The front half of a robot's chest carries a 0.7 kg touch screen and a camera pod, and closes round the shoulders and neck. Distances are forward of the shoulder axis, which is 1,254 mm above the floor: the rear half meets it at 0, with M4 screws at x ±118, z 1,052 and x ±100, z 1,308; a beam's face at 58 mm takes M4 screws at x ±128, z 1,140 and 1,168; the screen is centred at 150 mm, z 1,168, leaning back 18 degrees, with a case 204 × 124 × 26 mm and a bracket behind it holed on 226 × 60 mm; and the pod's body, 126 × 30 mm, enters a sloping face at 132 mm, z 1,040. Arm hubs 44 mm across, on the shoulder axis, and a neck collar 125.4 mm across, centred 4 mm behind it, pass through its edges. Below lies a waist ring, whose top falls forward at 10 degrees from z 1,007 at the shoulder axis. 12 are made a year.

The beam takes the weight, so the shell is a 3 mm skin with posts where things are screwed on. PETG printing, neck end down, forms posts and skin together, and 12 a year would not repay a mould.

Four 14 mm posts reach back to the beam's face and hold M4 inserts. Four more stand behind the screen, level with the back of its case, so that a flat bracket clamps the screen.

The screen and pod lie on flat faces cut into the rounded body, with openings of 205 × 125 mm and about 127 × 31 mm. The holes round the arm hubs are 50 mm, 3 mm clear all round. The 126 mm neck opening centres the collar.

The model, in build123d:

```python
"""Chest front. x is the robot's left, y its rear, from the neck's axis, and z the height above the floor; the shoulder axis lies at y = -4."""

import math
from bisect import bisect
from collections import namedtuple
from functools import cache
from itertools import accumulate
from build123d import *

X, Y, Z = Vector(1, 0, 0), Vector(0, 1, 0), Vector(0, 0, 1)
SIDES = (1, -1)  # left, right
CUT, KEEP = Mode.SUBTRACT, Mode.INTERSECT
FAR = 900  # beyond any shell
WALL = 3
GAP = 0.3
COARSE = {3: 3.6, 4: 4.8, 6: 7}
INSERT_L = 6  # heat-set inserts, M4
TORSO_ROWS = [
    (534, 146, -185, 143, 2.5, 2.8, 0), (580, 145, -169, 132, 2.4, 2.8, 0), (620, 145, -152, 128, 2.4, 2.8, 0),
    (680, 147, -133, 128, 2.3, 2.8, 0), (740, 150, -118, 137, 2.3, 2.8, 0), (820, 150, -107, 157, 2.3, 2.8, 0),
    (880, 142, -102, 154, 2.4, 2.8, 0), (930, 137, -99, 134, 2.7, 2.8, 0), (970, 136, -114, 121, 2.7, 2.8, 0),
    (1005, 138, -152, 116, 2.6, 2.8, 0), (1045, 145, -207, 115, 2.6, 2.8, 0), (1085, 153, -243, 117, 2.6, 2.8, 0),
    (1130, 162, -219, 118, 2.6, 2.8, 0), (1180, 172, -190, 117, 2.6, 2.8, 0), (1237, 182, -160, 112, 2.6, 2.8, 0),
    (1280, 182, -126, 100, 2.6, 2.7, 0), (1308, 168, -98, 86, 2.5, 2.5, 0), (1328, 128, -77, 74, 2.3, 2.3, 0),
    (1343, 72, -66, 66, 2, 2, 0)]
CHEST_TOP = TORSO_ROWS[-1][0]
WAIST_Z, WAIST_SLOPE, WAIST_H = 1001, 10, 14
CHEST_PROFILE = [(-260, 500), (-260, 915), (-102, 915), (-102, 1006), (-181, 1083), (-131, 1240), (-70, 1326), (-70, 1400),
                 (108, 1400), (108, 1045), (200, 1000), (200, 500)]  # y, z; flats of waist, camera pod, screen, breast and back
SCREEN_UP = 89
SCREEN_BODY = (204, 124, 26)
SCREEN_POSTS = (226, 60)
DEPTH_UP = 48
DEPTH_W = 134
DEPTH_H = 36
SOCKET_ROWS = [(125, 1230, 88), (172, 1249, 65), (197, 1254, 56)]  # shoulder socket: x, height of the centre, radius
BACK_Z, BACK_W, BACK_H, BACK_SCREWS = 1135, 164, 160, (148, 144)  # back panel
CHEST_POSTS, CHEST_TIES = [(128, 1168), (128, 1140)], [(118, 1052), (100, 1308)]
NECK_R = 61
ARM_Y = -4
SHOULDER_Z = 1254
Servo = namedtuple("Servo", "d length pilot out bore out_pcd front_pcd rear_pcd m")
BIG = Servo(70, 54, 52, 44, 12, 28, 61, 48, 4)
PLATE_T = 5
BEAM_X = 150
APRON_Y = -57


def frame(point, way=Z, across=None):
    """A plane at a point, square to a direction."""
    way = Vector(way)
    return Plane(Vector(point), across or (X if abs(way.normalized().X) < 0.9 else Y), way)


def grid_of(w, l):
    return [(i * w / 2, j * l / 2) for i in SIDES for j in SIDES]


def both(points):
    """An outline's left half, and its mirror image."""
    return [*points, *((-x, y) for x, y in reversed(points))]


def polygon(points, radius=0):
    face = Face(Wire.make_polygon([Vector(*p) for p in points]))
    face = face if face.normal_at().Z > 0 else Face(Wire.make_polygon([Vector(*p) for p in reversed(points)]))
    return face.fillet_2d(radius, face.vertices()) if radius else face


def rounded(w, l, radius):
    return polygon([(w / 2, l / 2), (-w / 2, l / 2), (-w / 2, -l / 2), (w / 2, -l / 2)], radius)


def prism(plane, face, start, end):
    return Solid.extrude(plane.offset(start) * face, plane.z_dir * (end - start))


def rod(plane, d, start, end, spot=(0, 0)):
    return Solid.make_cylinder(d / 2, abs(end - start), Plane(plane.from_local_coords((*spot, min(start, end))), plane.x_dir, plane.z_dir))


def block(xs, ys, zs):
    return Solid.make_box(*(abs(b - a) for a, b in (xs, ys, zs)), Plane((min(xs), min(ys), min(zs))))


def holes(plane, spots, d, depth, sunk=0):
    """Drills the part in hand from a plane; sunk is the diameter of a 90 degree countersink."""
    tools = [rod(plane, d, -depth, 0, spot) for spot in spots]
    add(tools, mode=CUT)
    if sunk:
        add([Solid.make_cone(sunk / 2, 0, sunk / 2, Plane(plane.from_local_coords(spot), plane.x_dir, -plane.z_dir)) for spot in spots], mode=CUT)


def oval(half, front, back, n_front=2.0, n_back=2.0, mid=0, count=8):
    """Points round a section, from the middle of its back. n: 2 is an ellipse, 4 nearly square."""
    points = []
    for k in range(4 * count):
        c, s = math.cos(a := math.pi / 2 * (1 + k / count)), math.sin(a)
        n, reach = (n_back, back - mid) if s > 0 else (n_front, mid - front)
        r = (abs(c) ** n + abs(s) ** n) ** (-1 / n)
        points.append(Vector(half * r * c, mid + reach * r * s))
    return points


def loop(points, plane):
    return Wire([Edge.make_spline([plane.from_local_coords(p) for p in points], periodic=True, parameters=list(range(len(points) + 1)))])


def blend(rows, z):
    """The sizes at any height, on curves that pass through the rows and never overshoot them."""
    k = min(max(bisect([r[0] for r in rows], z) - 1, 0), len(rows) - 2)
    h = rows[k + 1][0] - rows[k][0]
    t, sizes = (z - rows[k][0]) / h, []
    for i in range(1, len(rows[0])):
        rates = [(rows[j + 1][i] - rows[j][i]) / (rows[j + 1][0] - rows[j][0]) for j in (max(k - 1, 0), k, min(k + 1, len(rows) - 2))]
        p, q = (2 * a * b / (a + b) if a * b > 0 else 0 for a, b in zip(rates, rates[1:]))
        sizes.append((1 + 2 * t) * (1 - t) ** 2 * rows[k][i] + t * (1 - t) ** 2 * h * p + t * t * (3 - 2 * t) * rows[k + 1][i] + t * t * (t - 1) * h * q)
    return sizes


def torso_section(z):
    return oval(*blend(TORSO_ROWS, z), count=10)


def contour(section, z, grow=0):
    """The outline at a height, of the surface that lies so far outside the skin."""
    here, low, high = section(z), section(z - 2), section(z + 2)
    points = []
    for k, p in enumerate(here):
        out = (here[(k + 1) % len(here)] - here[k - 1]).cross(Z).normalized()
        points.append(p + out * grow * math.hypot(1, (high[k] - low[k]).dot(out) / 4))
    return loop(points, Plane.XY.offset(z))


@cache
def skin(section, z0, z1, count, grow=0):
    """A smooth solid between two heights; its sections crowd where the surface lies flat."""
    fine = [z0 + (z1 - z0) * k / 200 for k in range(201)]
    outlines = [section(z) for z in fine]
    run = [0, *accumulate(math.hypot(fine[1] - z0, 0.5 * max((q - p).length for p, q in zip(a[::4], b[::4]))) for a, b in zip(outlines, outlines[1:]))]
    levels = [fine[min(bisect(run, run[-1] * k / count + 1e-9) - 1, 200)] for k in range(count + 1)]
    return Solid.make_loft([contour(section, z, grow) for z in levels])


def slope(a, b, up):
    """A plane on the flat between two corners of the chest's profile, so far up from the first."""
    a, b = Vector(0, *a), Vector(0, *b)
    along = (b - a).normalized()
    return frame(a + along * up, X.cross(along))


SCREEN, DEPTH = slope(*CHEST_PROFILE[4:6], SCREEN_UP), slope(*CHEST_PROFILE[3:5], DEPTH_UP)
BACK = frame((0, CHEST_PROFILE[8][0], BACK_Z), Y, -X)
WAIST = frame((0, 0, WAIST_Z), Z.rotate(Axis.X, WAIST_SLOPE))


def chest_skin(grow=0):
    return skin(torso_section, WAIST_Z - 40, CHEST_TOP + (grow < 0), 28, grow)


def chest_flats(inset=0):
    corners = [Vector(*p) for p in CHEST_PROFILE]
    inward = [(b - a).normalized().cross(Z) for a, b in zip(corners, corners[1:] + corners[:1])]
    moved = [p + (a + b) * (inset / (1 + a.dot(b))) for p, a, b in zip(corners, inward[-1:] + inward, inward)]
    return prism(Plane.YZ, polygon([(p.X, p.Y) for p in moved]), -FAR, FAR)


def waist_layer(low, high):
    return prism(WAIST, rounded(FAR, FAR, 0), low, high)


def shoulder_socket(side, inset=0):
    return Solid.make_loft([Wire.make_circle(r - inset, frame((side * (x - inset), ARM_Y, z), X)) for x, z, r in SOCKET_ROWS])


@cache
def chest_shell():
    """Both halves of the chest in one."""
    seam, posts, ties = frame((0, ARM_Y, 0), -Y), both(CHEST_POSTS), both(CHEST_TIES)
    with BuildPart() as room:
        add(chest_skin(-WALL))
        add(chest_flats(WALL), mode=KEEP)
        add([shoulder_socket(side, WALL) for side in SIDES])
        add([rod(seam, 14, ARM_Y - APRON_Y + PLATE_T, FAR, spot) for spot in posts], mode=CUT)
        add([rod(seam, 15, -FAR, FAR, spot) for spot in ties], mode=CUT)
        add([rod(SCREEN, 12, -SCREEN_BODY[2], 1, spot) for spot in grid_of(*SCREEN_POSTS)], mode=CUT)
        add(prism(BACK, rounded(BACK_W + 2 * WALL, BACK_H + 2 * WALL, 10), -9, 20), mode=CUT)
    with BuildPart() as shell:
        add(chest_skin())
        add(chest_flats(), mode=KEEP)
        add([shoulder_socket(side) for side in SIDES])
        add(prism(BACK, rounded(BACK_W, BACK_H, 8), -9, 0))
        add(room.part, mode=CUT)
        add(waist_layer(-FAR, WAIST_H / 2 + GAP), mode=CUT)
        add(rod(Plane.XY, 2 * NECK_R + 4, CHEST_TOP - 40, CHEST_TOP + 5), mode=CUT)
        add(rod(frame((0, ARM_Y, SHOULDER_Z), X), BIG.out + 6, -FAR, FAR) - block((-BEAM_X, BEAM_X), (-FAR, FAR), (0, 2 * FAR)), mode=CUT)
        add(prism(SCREEN, rounded(SCREEN_BODY[0] + 1, SCREEN_BODY[1] + 1, 3), -10, 1), mode=CUT)
        add(prism(DEPTH, rounded(DEPTH_W - 8 + 2 * GAP, DEPTH_H - 6 + 2 * GAP, 14), -10, 1), mode=CUT)
        add(prism(BACK, rounded(BACK_W - 12, BACK_H - 32, 6), -12, 1), mode=CUT)
        holes(BACK, grid_of(*BACK_SCREWS), 5, INSERT_L + 1)
        holes(SCREEN.offset(INSERT_L + 3 - SCREEN_BODY[2]), grid_of(*SCREEN_POSTS), 5, INSERT_L + 3)
        holes(frame((0, APRON_Y - PLATE_T, 0), Y, -X), posts, 5, INSERT_L + 3)
        holes(seam.offset(INSERT_L + 3), ties, 5, INSERT_L + 3)
        holes(seam, ties, COARSE[4], 6)
        holes(seam.offset(-6), ties, 9, FAR)
    return shell.part


y0 = -FAR
y1 = ARM_Y

with BuildPart() as half:
    add(chest_shell())
    add(block((-FAR, FAR), (y0, y1), (0, 2 * FAR)), mode=KEEP)

result = half.part
```
